In the free-running front wheel of a small tracked robot, this disc carries the rubber track and keeps it in line. Each wheel has two, with a 6 mm space between them.
- The track's inside lies at radius 20. Its row of lugs, 5.2 mm wide, runs in the space between the two discs.
- The wheel turns on a fixed brass sleeve, 5 mm across, at about 250 rpm, without oil.
- This disc's share of the worst load is 5 N on the sleeve.
- Three M2.5 screws clamp the wheel at radius 12.5, 120 degrees apart. Openings of 7 mm at radius 10, midway between them, run through it.
- The wheel has 16 mm of discs on the sleeve, and 1.5 mm of end play for thick or damp ones.
- 8,000 a year, for a kit where price counts more than long life.

At 5 N and 250 rpm a bought bearing is not worth its price. I let the disc run straight on the brass sleeve. On a 3 mm thickness the pressure is 5 / (3 x 5) = 0.33 MPa at 65 mm/s, which is gentle for dry wood. Wear of the bore still has to be tested.

The bore is 5.5 mm. Half a millimetre of play keeps the disc free when the wood is damp, and when the bores in the stack do not quite line up.

It is 40 mm across, the seat the track needs. The lugs have 0.4 mm on each side between the two flat faces, so no flange is needed to guide them. A flat disc with round holes is the simplest laser job there is: 3 mm plywood, 2.9 mm screw holes and the three 7 mm openings. Between bore and openings 3.75 mm of wood is left.

The model, in CadQuery:

```python
"""Idler rim."""

import math

import cadquery as cq

THIN = 3
M25_HOLE = 2.9
JOINT_PLAY = 0.25  # of nuts in their pockets; this disc has none
NUT_AF = 5
IDLER_D = 40
WHEEL_SCREWS = 3
IDLER = dict(d=IDLER_D, screw_r=12.5, window_r=10, window_d=7, eye_d=15)
AXLE_PLAY = 0.5  # of the wood on the brass sleeve
AXLE_SLEEVE_D = 5
HUB_HEXAGON_AF = 7


def spoked_disc(wheel, d, bore=0, nuts=False):
    """A disc of a wheel's stack: three windows, and between them three screw holes or nut pockets. Without a bore it gets a hexagonal hole, for the robot's driven wheels."""
    disc = (
        cq.Sketch()
        .circle(d / 2)
        .parray(wheel["window_r"], 180 / WHEEL_SCREWS, 360, WHEEL_SCREWS)
        .circle(wheel["window_d"] / 2, mode="s")
        .reset()
        .parray(wheel["screw_r"], 0, 360, WHEEL_SCREWS)
    )
    if nuts:
        disc = disc.regularPolygon((NUT_AF + JOINT_PLAY) / 2 / math.cos(math.pi / 6), 6, mode="s")
    else:
        disc = disc.circle(M25_HOLE / 2, mode="s")
    disc = disc.reset()
    if bore:
        disc = disc.circle(bore / 2, mode="s")
    else:
        disc = disc.regularPolygon(HUB_HEXAGON_AF / 2 / math.cos(math.pi / 6), 6, mode="s")
    return disc.reset()


rim = (
    cq.Workplane("XY")
    .placeSketch(spoked_disc(IDLER, IDLER_D, AXLE_SLEEVE_D + AXLE_PLAY))
    .extrude(THIN)
)

result = rim
```
